- Two of these uprights hold a crossbar with antennas and a camera above a farm robot; 300 are needed a year.
- Each stands between two folded steel shoes, one upright and one inverted. Datum: the lower shoe's seat. The upper shoe's seat is 576 mm above it.
- Each shoe has cheeks 38.9 mm apart and 48 mm high. Bends fill the first 8 mm above its seat.
- M6 bolts cross the cheeks 19 mm above the lower seat, 11 mm in front of the axis, and 39 mm above it, 11 mm behind. The upper shoe is the same, turned half a turn about the bolts' direction.
- Up to two leads of 5 mm run up inside.
- Load: a branch pulls the bar back with 200 N a post, 601 mm above the datum.
- Rain, sun and fertiliser dust.

Square tube of 38.1 mm slides between the cheeks with 0.4 mm a side, and its hollow takes the leads. Cut to 560 mm, it stays 8 mm off each seat and clears the bends. The staggered bolts leave 16 mm between them for the leads.

The holes repeat after a half turn, so the post can go in either end up. Three spare 6.6 mm holes run up the sides at 152.4 mm. A slot of 34 x 16 mm goes through front and back near each end, starting just above the shoe's cheeks.

The lower slot is the weak section. There the pull gives 200 x 0.552 = 110 N m, and the 3 mm wall leaves a modulus of about 3,000 mm³, so the stress is 37 MPa. That is low for 6061-T6. The tube is sawn, slotted, drilled and powder coated.

The model, in FreeCAD:

```python
"""Mast post. Origin on its axis at mid-length, 288 mm above the lower shoe's seat; z is up and the front is -y."""

import FreeCAD as App
import Part
from FreeCAD import Vector

GRID = 50.8
SIDES = (-1, 1)
CLEAR = {3: 3.4, 4: 4.5, 5: 5.5, 6: 6.6, 8: 9}
TUBE = 38.1
TUBE_WALL = 3
SHOE_GAP = 8
SHOE_BOLTS = [(-11, 19), (11, 39)]  # staggered, so that the leads pass between them
POST_SLOT, POST_SLOT_AT, POST_PITCH = (34, 16), 66, 3 * GRID  # spare holes run up the sides at that pitch
MAST_L = 560


def square_bar(width, length):
    return Part.makeBox(width, width, length, Vector(-width / 2, -width / 2, -length / 2))


def slot_cutter(z):
    overall, width = POST_SLOT
    r = width / 2
    h = overall / 2 - r
    y = -TUBE
    a, b = Vector(r, y, z - h), Vector(r, y, z + h)
    c, d = Vector(-r, y, z + h), Vector(-r, y, z - h)
    profile = Part.Wire([
        Part.LineSegment(a, b).toShape(),
        Part.Arc(b, Vector(0, y, z + h + r), c).toShape(),
        Part.LineSegment(c, d).toShape(),
        Part.Arc(d, Vector(0, y, z - h - r), a).toShape(),
    ])
    return Part.Face(profile).extrude(Vector(0, 2 * TUBE, 0))


def post_holes(length):
    spare = [(0, k * POST_PITCH) for k in (-1, 0, 1) if abs(k) * POST_PITCH < length / 2 - POST_SLOT_AT]
    return [(s * y, s * (z - SHOE_GAP - length / 2)) for y, z in SHOE_BOLTS for s in SIDES] + spare


def post_slots(length):
    return [s * (length / 2 + SHOE_GAP - POST_SLOT_AT) for s in SIDES]


length = MAST_L

tube = square_bar(TUBE, length).cut(square_bar(TUBE - 2 * TUBE_WALL, length))
holes = [
    Part.makeCylinder(CLEAR[6] / 2, 2 * TUBE, Vector(-TUBE, y, z), Vector(1, 0, 0))
    for y, z in post_holes(length)
]
slots = [slot_cutter(z) for z in post_slots(length)]
tube = tube.cut(holes + slots)

result = tube
Part.show(result)
```
